- Job: take the tool joint's drive round a right angle and into its reducer, inside a robot's hand.
- Datum: the point where the two gear axes cross, z = 0, with z along this shaft.
- Mating gear: straight bevel, 16 teeth, module 3.5, 1:1, axes at 90°.
- Two 6004 bearings (20 × 42 × 12 mm) stand at z = 38 to 50 and 128 to 140.
- Reducer input: an internal spline, module 1, 17 teeth, 25°, 16 mm minor diameter, from z = 154 to 186, closed at its end. The reducer slides on along the axis.
- Torque 24 N m, 61 at peak, both ways, at 830 rpm.
- The gear's thrust always points away from the datum.
- Fluid grease. The shop cannot grind gear flanks. 200 a year.

Gear and shaft are one piece, because a separate gear would need its own key and clamp in front of the first bearing. It is 16MnCr5: turned, the bevel teeth milled, the spline hobbed, then case-hardened and ground on the journals.

Behind the gear a 26 mm shoulder meets the first bearing at z = 38 and takes the thrust. Both bearing seats are 20.01 mm for a tight inner ring, and the shaft between them drops to 19.4 mm so that the first bearing, once past the outer seat, slides freely to its own. A circlip groove at z = 140 holds the set.

The end carries 15 mm of spline, from z = 165 to 180, which leaves 6 mm before the socket's end. Ahead of it a 14 mm neck, 12 mm long, gives the hob room to run out. This is the weakest section: 16 × 61,000 / (π × 14³) = 113 MPa of shear at peak torque.

The model, in CadQuery:

```python
"""J6 bevel shaft."""

import math
import cadquery as cq


def polar(radius, angle):
    return radius * math.cos(math.radians(angle)), radius * math.sin(math.radians(angle))


SLIP = 0.02  # comes off the plain length beyond the circlip, so that a bearing passes over it
TIGHT = 0.01
RELIEF = 0.6  # on a shaft between two bearing seats
CIRCLIP_GROOVE, CIRCLIP_WIDTH = 19, 1.3  # DIN 471, for a shaft of 20

# An involute spline, centred on its flanks
SPLINE_MODULE, SPLINE_TEETH, SPLINE_LENGTH = 1, 17, 15
SPLINE_TIP = SPLINE_MODULE * (SPLINE_TEETH + 2)
SPLINE_ROOT = SPLINE_MODULE * (SPLINE_TEETH - 2.5)
SPLINE_NECK = math.ceil(SPLINE_ROOT) - 1
SPLINE_MINOR = SPLINE_MODULE * (SPLINE_TEETH - 1)
SPLINE_ANGLE = 25  # the steepest hob, where the standard has 30 degrees
SPLINE_PLAY, SPLINE_LEAD, RUN_OUT = 0.05, 1.2, 12  # off the shaft's teeth; the chamfer on both parts; the neck that the hob runs out in

BORE, BEARING_WIDTH = 20, 12  # 6004

# A straight bevel gear, whose mate's axis stands square to its own. The apex is the origin.
BEVEL_MODULE, BEVEL_TEETH = 3.5, 16
BEVEL_MATE = 16  # its teeth
BEVEL_FRONT = 20  # from the apex
BEVEL_ANGLE = math.atan2(BEVEL_TEETH, BEVEL_MATE)  # of the pitch cone
BEVEL_ADDENDUM, BEVEL_BACKLASH = 0.9, 0.16

J6_FRONT = 38
J6_CLIP = 140
J6_SHAFT_END = 180
J6_NECK = J6_SHAFT_END - SPLINE_LENGTH - RUN_OUT


def on_back_cone(height):
    """Radius and z of the point that stands so many modules over the pitch circle."""
    return (
        BEVEL_MODULE * (BEVEL_TEETH / 2 + height * math.cos(BEVEL_ANGLE)),
        BEVEL_MODULE * (BEVEL_MATE / 2 - height * math.sin(BEVEL_ANGLE)),
    )


def half_tooth(module, teeth, radius, backlash, pressure_angle=20):
    """Half the angle that an involute tooth spans at radius."""
    pitch, pressure = module * teeth / 2, math.radians(pressure_angle)
    here = math.acos(min(1, pitch * math.cos(pressure) / radius))
    return math.degrees((math.pi * module / 2 - backlash) / (2 * pitch) + math.tan(pressure) - pressure - math.tan(here) + here)


def spline_gap():
    """The gap between the tooth on +x and the next one, beyond both ends of the teeth."""
    diameters = (SPLINE_ROOT + 0.2, SPLINE_MINOR - 0.6, SPLINE_MODULE * SPLINE_TEETH, SPLINE_TIP + 0.4)
    flank = [(d / 2, half_tooth(SPLINE_MODULE, SPLINE_TEETH, d / 2, SPLINE_PLAY, SPLINE_ANGLE)) for d in diameters]
    corners = [polar(r, half) for r, half in flank[::-1]]
    corners += [polar(r, 360 / SPLINE_TEETH - half) for r, half in flank]
    start = J6_SHAFT_END - SPLINE_LENGTH - 0.2
    return cq.Workplane("XY", origin=(0, 0, start)).polyline(corners).close().extrude(SPLINE_LENGTH + 0.4)


def bevel_gap():
    """A tooth gap about +x, drawn in the plane that touches the back cone: two flanks and a full round root."""
    pitch = cq.Vector(BEVEL_TEETH, 0, BEVEL_MATE) * (BEVEL_MODULE / 2)
    teeth = BEVEL_TEETH / math.cos(BEVEL_ANGLE)
    across = cq.Plane(origin=pitch, xDir=(0, 1, 0), normal=pitch)

    def corner(height):
        half = half_tooth(BEVEL_MODULE, teeth, BEVEL_MODULE * (teeth / 2 + height), BEVEL_BACKLASH)
        swing = (180 / teeth - half) / math.cos(BEVEL_ANGLE)
        r, z = on_back_cone(height)
        ray = cq.Vector(*polar(r, swing), z)
        p = across.toLocalCoords(ray * (pitch.Length / ray.dot(across.zDir)))
        return p.x, p.y

    root, middle, tip = [corner(height) for height in (-0.66, 0.15, BEVEL_ADDENDUM + 0.15)]
    gap = (
        cq.Workplane(across)
        .moveTo(*tip)
        .threePointArc(middle, root)
        .threePointArc((0, root[1] + 0.98 * root[0]), (-root[0], root[1]))
        .threePointArc((-middle[0], middle[1]), (-tip[0], tip[1]))
        .close()
        .val()
    )
    return cq.Workplane(obj=cq.Solid.makeLoft([gap.scale(0.55), gap.scale(1.06)], True))


rim_r, rim_z = on_back_cone(BEVEL_ADDENDUM)
foot_r, foot_z = on_back_cone(-1.75)
shoulder = 26 / 2
seat = (BORE + TIGHT) / 2
relief = (BORE - RELIEF) / 2
plain = (BORE - SLIP) / 2

# half section as (radius, z)
section = [
    (0, BEVEL_FRONT),
    (BEVEL_FRONT * rim_r / rim_z, BEVEL_FRONT),
    (rim_r, rim_z),
    (foot_r, foot_z),
    (shoulder, foot_z),
    (shoulder, J6_FRONT),
    # the seats of two bearings, and the circlip's groove
    (seat, J6_FRONT),
    (seat, J6_FRONT + BEARING_WIDTH + 1),
    (relief, J6_FRONT + BEARING_WIDTH + 1),
    (relief, J6_CLIP - BEARING_WIDTH - 1),
    (seat, J6_CLIP - BEARING_WIDTH - 1),
    (seat, J6_CLIP),
    (CIRCLIP_GROOVE / 2, J6_CLIP),
    (CIRCLIP_GROOVE / 2, J6_CLIP + CIRCLIP_WIDTH),
    (plain, J6_CLIP + CIRCLIP_WIDTH),
    (plain, J6_NECK - 0.5),
    (plain - 0.5, J6_NECK),
    # the splined end
    (SPLINE_NECK / 2, J6_NECK),
    (SPLINE_NECK / 2, J6_NECK + RUN_OUT),
    (SPLINE_TIP / 2, J6_NECK + RUN_OUT),
    (SPLINE_TIP / 2, J6_SHAFT_END - SPLINE_LEAD),
    (SPLINE_TIP / 2 - SPLINE_LEAD, J6_SHAFT_END),
    (0, J6_SHAFT_END),
]

part = cq.Workplane("XZ").polyline(section).close().revolve(360, (0, 0, 0), (0, 1, 0))

gap = spline_gap()
for k in range(SPLINE_TEETH):
    part = part.cut(gap.rotate((0, 0, 0), (0, 0, 1), 360 * k / SPLINE_TEETH))

# straight teeth with a full round root, for a ball mill
cutter = bevel_gap()
for k in range(BEVEL_TEETH):
    part = part.cut(cutter.rotate((0, 0, 0), (0, 0, 1), 360 * (k + 0.5) / BEVEL_TEETH))

result = part
```
